This wall closes a tracked robot's watertight bay and carries one track's running gear. Positions are forward/up from the drive axis, in mm. It takes a 108 mm housing at 0/0; 25.8 mm boss spigots at 790/-40, 578/-47 and 264/-47, and a 14.8 mm one at 926/53; M10 studs at 156/94, 265/114, 519/159 and 876/223; M16 studs 97 up, 28 either side of both rear bosses; and an M16 idler axle at 985/185, adjustable 8 forward and 28 back. Belly (top -74) and 8 mm deck (top 78), which must drain, are welded inside. A hood leaning in 18° rests on top, along a line falling 10.2° rearwards, which passes over the drive axis 110 from it, measured square to the line. Its M6 screws sit 80, 382 and 685 forward along the line from there, and 22 up the hood. The front wheel may strike with 11 kN, 57 outboard; an 8 mm gusset, 25 inside the wall, ties the inner end of its boss to the belly and a crossmember. Yearly need: 100.

One sheet has to locate every axle, so I cut all the holes together by laser: their distances then don't depend on welding jigs. It is 4 mm S355. The front wheel's blow gives an estimated 260 MPa, still to be tested, which S235 wouldn't stand.

Bosses get close holes for their spigots. M10 and M16 studs get 10.5 and 16.5 mm, and the housing 1 mm all round. The idler's axle runs in a slot with 36 mm of travel.

Three scuppers, 50 mm wide, drain the deck. Their sills lie 3 mm below its face, still within its 8 mm thickness, so the bay stays closed.

The top edge is bent in 18° as a flange 20 mm high. Three ears, 28 mm wide, rise to 36 mm and hold clinch nuts for the hood's screws, because 4 mm is thin for a tapped M6.

The model, in FreeCAD:

```python
"""Hull wall left. x points to the rear and z up from the ground; the drive axis is at x = 490, z = 130. y = 0 is the wall's inner face, and -y is outboard."""

import math
import FreeCAD as App
import Part
from FreeCAD import Vector

LUG_H = 8
CARCASS_T = 12
TRACK_T = LUG_H + CARCASS_T
SPROCKET, SPROCKET_R = Vector(490, 130), 90
IDLER, IDLER_R = Vector(-495, 315), 82
FRONT_WHEEL, WHEEL_R = Vector(-300, 90), 50  # it and the sprocket ride 20 over the ground: the eight sprung wheels carry the robot
PIVOTS = (Vector(-88, 83), Vector(226, 83))
ARM_EYE = Vector(40, 66)
DAMPER_L = 104
DAMPER_ANGLE = 131
ROLLER_R = 25
ROLLER_U, STANDOFF_U, RAMP_STANDOFF_UP = (-539, -170), (-902, -281), 163  # along the upper run, and up the ramp
SLOT_AHEAD, SLOT_BEHIND = 8, 28
HULL_T, HULL_BEND_R = 4, 5
WALL_INSET, WALL_BOTTOM, TAIL_R = 10, 49, 78
FLANGE_H, EAR_H, EAR_W, FLANGE_U = 20, 36, 28, (-780, -66)
SCUPPER, SCUPPER_X, SCUPPER_SILL = (50, 20), (-468, -250, 70), 3  # in both walls; their sills lie under the deck's face
AXLE_BOSS = (35, 26, 41, 30)
STANDOFF_BOSS = (22, 15, 32, 20)
HOOD_LEAN = 18
HOOD_SCREWS = ((-685, 22), (-382, 22), (-80, 22))
HOUSING_D = 108
CLEAR = {3: 3.4, 4: 4.5, 5: 5.5, 6: 6.6, 8: 9, 10: 10.5, 12: 12.5, 16: 16.5, 20: 20.5, 22: 22.5}
CLINCH_HOLE = 8.7


def polar(r, angle):
    return Vector(r * math.cos(math.radians(angle)), r * math.sin(math.radians(angle)))


def heading(v):
    return math.degrees(math.atan2(v.y, v.x))


def tangent(a, ra, b, rb):
    """The outward direction of a belt's straight run from wheel a to wheel b, anticlockwise."""
    return heading(b - a) - math.degrees(math.acos((ra - rb) / (b - a).Length))


def on_run(u, h):
    """(x, z) of a place u along the track's upper run and h across it, from the sprocket's axis."""
    return SPROCKET + polar(u, RUN_NORMAL - 90) + polar(h, RUN_NORMAL)


def handed(v, hand):
    return Vector(v.x * hand, v.y)


RUN_NORMAL = tangent(SPROCKET, SPROCKET_R, IDLER, IDLER_R)
RAMP_NORMAL = tangent(IDLER, IDLER_R, FRONT_WHEEL, WHEEL_R) % 360
RUN_WAY = Vector(polar(1, RUN_NORMAL - 90).x, 0, polar(1, RUN_NORMAL - 90).y)
RUN_UP = Vector(polar(1, RUN_NORMAL).x, 0, polar(1, RUN_NORMAL).y)
CREASE_H = SPROCKET_R + TRACK_T
DAMPER_TOP = ARM_EYE + polar(DAMPER_L, DAMPER_ANGLE)
POSTS = [pivot + handed(DAMPER_TOP, hand) for pivot in PIVOTS for hand in (-1, 1)]
ROLLERS = [*(on_run(u, SPROCKET_R - ROLLER_R) for u in ROLLER_U), FRONT_WHEEL + polar(WHEEL_R - ROLLER_R, RAMP_NORMAL) + polar(RAMP_STANDOFF_UP, RAMP_NORMAL - 90)]
STANDOFFS = [*ROLLERS, *(on_run(u, SPROCKET_R - ROLLER_R) for u in STANDOFF_U)]
DECK_Z = SPROCKET.y + TAIL_R


def prism(length, *curves):
    """A closed outline in XY, extruded along z."""
    return Part.Face(Part.Wire([c.toShape() for c in curves])).extrude(Vector(0, 0, length))


# The wall is drawn flat, with its height along y, and then stood up.
grow = TRACK_T - WALL_INSET
rear_r, front_r = SPROCKET_R + grow, IDLER_R + grow
drop = SPROCKET.y - WALL_BOTTOM
rear_foot = SPROCKET + Vector(-math.sqrt(rear_r**2 - drop**2), -drop)
run_rear = SPROCKET + polar(rear_r, RUN_NORMAL)
run_front = IDLER + polar(front_r, RUN_NORMAL)
ramp_top = IDLER + polar(front_r, RAMP_NORMAL)
ramp_l = (ramp_top.y - WALL_BOTTOM) / -math.cos(math.radians(RAMP_NORMAL))
ramp_foot = ramp_top + polar(ramp_l, RAMP_NORMAL + 90)
wall = prism(
    HULL_T,
    Part.Arc(rear_foot, SPROCKET + polar(rear_r, -20), run_rear),
    Part.LineSegment(run_rear, run_front),
    Part.Arc(run_front, IDLER + polar(front_r, (RUN_NORMAL + RAMP_NORMAL) / 2), ramp_top),
    Part.LineSegment(ramp_top, ramp_foot),
    Part.LineSegment(ramp_foot, rear_foot),
)

wall = wall.cut(Part.makeCylinder(HOUSING_D / 2 + 1, HULL_T, SPROCKET))
for places, d in ((POSTS, CLEAR[16]), (STANDOFFS, CLEAR[10]), ((FRONT_WHEEL, *PIVOTS), AXLE_BOSS[1]), (ROLLERS[-1:], STANDOFF_BOSS[1])):
    for place in places:
        wall = wall.cut(Part.makeCylinder(d / 2, HULL_T, place))

for x in SCUPPER_X:
    scupper = Part.makeBox(SCUPPER[0], SCUPPER[1], HULL_T, Vector(x - SCUPPER[0] / 2, DECK_Z - SCUPPER_SILL, 0))
    corners = [e for e in scupper.Edges if e.BoundBox.ZLength > HULL_T / 2]
    wall = wall.cut(scupper.makeFillet(SCUPPER_SILL - 0.5, corners))

slot_r = CLEAR[16] / 2
ahead, behind = IDLER - Vector(SLOT_AHEAD, 0), IDLER + Vector(SLOT_BEHIND, 0)
up = Vector(0, slot_r)
wall = wall.cut(prism(
    HULL_T,
    Part.LineSegment(ahead - up, behind - up),
    Part.Arc(behind - up, behind + Vector(slot_r, 0), behind + up),
    Part.LineSegment(behind + up, ahead + up),
    Part.Arc(ahead + up, ahead - Vector(slot_r, 0), ahead - up),
))
wall = wall.transformed(App.Placement(Vector(), App.Rotation(Vector(1, 0, 0), 90)).toMatrix())

# The top flange leans in like the hood, which lies on it.
outer_r = HULL_BEND_R + HULL_T
bend = Vector(outer_r, -outer_r * math.tan(math.radians(HOOD_LEAN / 2)))
outer = [bend + polar(outer_r, 180 - a) for a in (HOOD_LEAN, HOOD_LEAN / 2, 0)]
inner = [bend + polar(HULL_BEND_R, 180 - a) for a in (0, HOOD_LEAN / 2, HOOD_LEAN)]
outer_top = polar(EAR_H, 90 - HOOD_LEAN)
inner_top = outer_top + polar(HULL_T, -HOOD_LEAN)
outer_end = Vector(0, -WALL_INSET - 1)
inner_end = Vector(HULL_T, -WALL_INSET - 1)
sheet = prism(
    FLANGE_U[1] - FLANGE_U[0],
    Part.LineSegment(outer_top, outer[0]),
    Part.Arc(*outer),
    Part.LineSegment(outer[2], outer_end),
    Part.LineSegment(outer_end, inner_end),
    Part.LineSegment(inner_end, inner[0]),
    Part.Arc(*inner),
    Part.LineSegment(inner[2], inner_top),
    Part.LineSegment(inner_top, outer_top),
)
crease = on_run(FLANGE_U[0], CREASE_H)
across = App.Placement(Vector(crease.x, -HULL_T, crease.y), App.Rotation(Vector(0, 1, 0), RUN_UP, RUN_WAY, "ZXY"))
wall = wall.fuse(sheet.transformed(across.toMatrix())).removeSplitter()

# Between the ears the flange is lower; each ear has a clinch hole.
lean = math.radians(HOOD_LEAN)
out = RUN_UP * math.sin(lean) - Vector(0, math.cos(lean), 0)
origin = on_run(0, CREASE_H)
flange = App.Placement(Vector(origin.x, -HULL_T, origin.y), App.Rotation(RUN_WAY, out.cross(RUN_WAY), out, "ZXY"))
depth, low = HULL_T + 2, -HULL_T - 1
gaps = Part.makeBox(FLANGE_U[1] - FLANGE_U[0], EAR_H, depth, Vector(FLANGE_U[0] - 1, FLANGE_H, low))
for u, v in HOOD_SCREWS:
    gaps = gaps.cut(Part.makeBox(EAR_W, 2 * EAR_H, depth, Vector(u - EAR_W / 2, v - EAR_H, low)))
wall = wall.cut(gaps.transformed(flange.toMatrix()))
for u, v in HOOD_SCREWS:
    hole = Part.makeCylinder(CLINCH_HOLE / 2, depth, Vector(u, v, low))
    wall = wall.cut(hole.transformed(flange.toMatrix()))

result = wall.removeSplitter()
Part.show(result)
```
